- Seals the long side of a robot's removable shell against the chassis, between the two wheels.
- Datum: the robot's centre, on the chassis sill; x across, y along.
- Below: the flat sill, painted aluminium, welded and therefore not quite true.
- Above: a rigid strip, 8 mm thick, fixed inside the shell's wall, from x 174.5 to 192.5 and y -105 to 105, held 4 mm over the sill by spacers.
- Spacers: 6 mm across, at x 184, y ±60. They pass through the seal.
- Ends: plastic covers over the axles, with upright faces at y ±106. Water must not slip past there.
- The shell comes off for service and goes back on the same seal.
- Rain and hose jets, -10 to +40 °C.
- 200 a year.

The sill is welded, so the seal has to take up its waves. Closed-cell EPDM foam does that at low force and soaks up no water. At 6 mm thick, squeezed to 4, it gives up a third of its height: a dip of a millimetre still leaves it pressed, and it springs back when the shell comes off.

It is a plain strip, cut by laser from sheet. The width is the full 18 mm of the strip above.

Its length is 216 mm, 4 mm more than the 212 between the axle covers. Each end therefore presses on its cover by 2 mm. A press of 0.5 mm would be too little to rely on, since the foam's cut and the covers' places can be out by as much.

This seal alone doesn't close the corner above the foam. The rigid strip ends 1 mm short of each cover, and a jet can drive water up along the shell's wall and in through that slit. The shell's designer is therefore asked to glue a pad of the same foam to each end of the rigid strip: 2 mm thick, 8 mm high and 19 mm wide, from the strip's inner edge out to the shell's wall. The cover squeezes it to 1 mm, its foot presses on the end of this seal, and it comes off with the shell.

Two 6 mm holes fit closely round the spacers, so water has no open way down to the screws. The strip is glued to the sill and stays there when the shell is lifted.

The model, in OpenSCAD:

```openscad
// Side gasket.

$fn = 96;

SIDES = [-1, 1];
AXLE_Y = 160;
SHELL_ROWS = [[104, 196], [251, 187]];  // height, half width
FLANGE_WIDTH = 18;
FLANGE_SHEET = 8;
FLANGE_GAP = 0.1;
FLANGE_Z = 106;
SILL_FOAM = 6;
SKIRT_SCREWS = [for (b = SIDES) [184, b * 60]];
SKIRT_SPACER = 6;
SKIRT_WALL = 2.8;  // the sheet is drawn thinner down the walls
COWL_R = 46;
COWL_WALL = 8;

eps = 0.01;

// Runs along the inside of the shell's wall, along one side. Play is its gap to each axle cover; below zero, it presses on the cover.
module skirt_strip(hole, play, thickness) {
    low = SHELL_ROWS[0];
    high = SHELL_ROWS[1];
    share = (FLANGE_Z + FLANGE_SHEET - low[0]) / (high[0] - low[0]);
    cowl = COWL_R + COWL_WALL + play;
    half_width = low[1] + (high[1] - low[1]) * share - SKIRT_WALL - FLANGE_GAP;

    difference() {
        translate([half_width - FLANGE_WIDTH, -(AXLE_Y - cowl), 0])
            cube([FLANGE_WIDTH, 2 * (AXLE_Y - cowl), thickness]);
        for (p = SKIRT_SCREWS)
            translate([p[0], p[1], -eps])
                cylinder(d = hole, h = thickness + 2 * eps);
    }
}

skirt_strip(SKIRT_SPACER, -2, SILL_FOAM);  // each end presses on its cover by 2
```
